Each jaw of an underwater grab swings on two fixed pins, and this part holds one of them on the side of a PVC pipe. The pipe is 42.2 mm outside with a 3.6 mm wall, and has a 14 mm hole where the pin's line meets it at right angles. The pin is stainless, 8 mm in diameter and 24 mm long, and its free end must stand 43.5 mm from the pipe's axis. The jaw's bush has a 15 mm flange whose face runs 32 mm from that axis; it needs 0.2 mm of end play. In the worst snag the jaw loads the pin with 370 N sideways, 38 mm from the pipe's axis. It works wet, in salt or fresh water, and 100 are needed a year.

A saddle that fits a pipe, with a peg beneath it, is slow to mill and too rare to mould at 100 a year. Sintered PA12 gives it directly, and epoxy bonds it to PVC.

The saddle matches the 42.2 mm pipe, and a 13.7 mm peg fills the hole to locate the boss while the glue sets. The peg stops flush with the pipe's bore.

The boss is 24 mm across and ends 31.8 mm from the pipe's axis, which leaves the bush its 0.2 mm. A 2 mm round on the rim still leaves a 20 mm face for the 15 mm flange.

The pin is bonded in an 8.3 mm hole, 12.3 mm deep, on a 2 mm floor that sets how far it stands out. At 370 N the pin's tilt presses the nylon with about 26 MPa at the mouth. At the saddle the boss bends with 6.3 N m, about 5 MPa.

The part in build123d (millimetres):

```python
"""Pivot boss."""

from build123d import *

PIPE_D, PIPE_WALL = 42.2, 3.6  # 1 1/4 inch schedule 40 pipe
PIPE_BORE = PIPE_D - 2 * PIPE_WALL
ARM_Y = 168
BOND_GAP = 0.15
END_PLAY = 0.2
BAR_L = 270
BOSS_D, PEG_D = 24, 14
PIVOT_PIN = 8
PIVOT_FLOOR = 2
BOSS_TOP = ARM_Y - BAR_L / 2 - 1 - END_PLAY
UP, DOWN = (Align.CENTER, Align.CENTER, Align.MIN), (Align.CENTER, Align.CENTER, Align.MAX)
X = Vector(1, 0, 0)


def facing(point, way):
    """A place whose z points that way."""
    return Location(Plane(Vector(point), z_dir=Vector(way)))


def hole(d, depth):
    Cylinder(d / 2, depth, align=DOWN, mode=Mode.SUBTRACT)


def lead_in(d, size=0.5):
    Cone(d / 2, d / 2 + size, size, align=DOWN, mode=Mode.SUBTRACT)


with BuildPart() as boss:
    Cylinder(BOSS_D / 2, BOSS_TOP, align=UP)
    fillet(boss.edges().group_by(Axis.Z)[-1], 2)
    with Locations(facing((0, 0, 0), X)):  # the saddle
        Cylinder(PIPE_D / 2, BOSS_D + 2, mode=Mode.SUBTRACT)
    with Locations((0, 0, PIPE_BORE / 2)):
        Cone(PEG_D / 2 - BOND_GAP - 0.5, PEG_D / 2 - BOND_GAP, 0.5, align=UP)
        with Locations((0, 0, 0.5)):
            Cylinder(PEG_D / 2 - BOND_GAP, PIPE_WALL + 1, align=UP)
    with Locations((0, 0, BOSS_TOP)):  # the pin is bonded in, and shut in between this floor and the jaw
        hole(PIVOT_PIN + 2 * BOND_GAP, BOSS_TOP - PIPE_BORE / 2 - PIVOT_FLOOR)
        lead_in(PIVOT_PIN + 2 * BOND_GAP)

result = boss.part
```
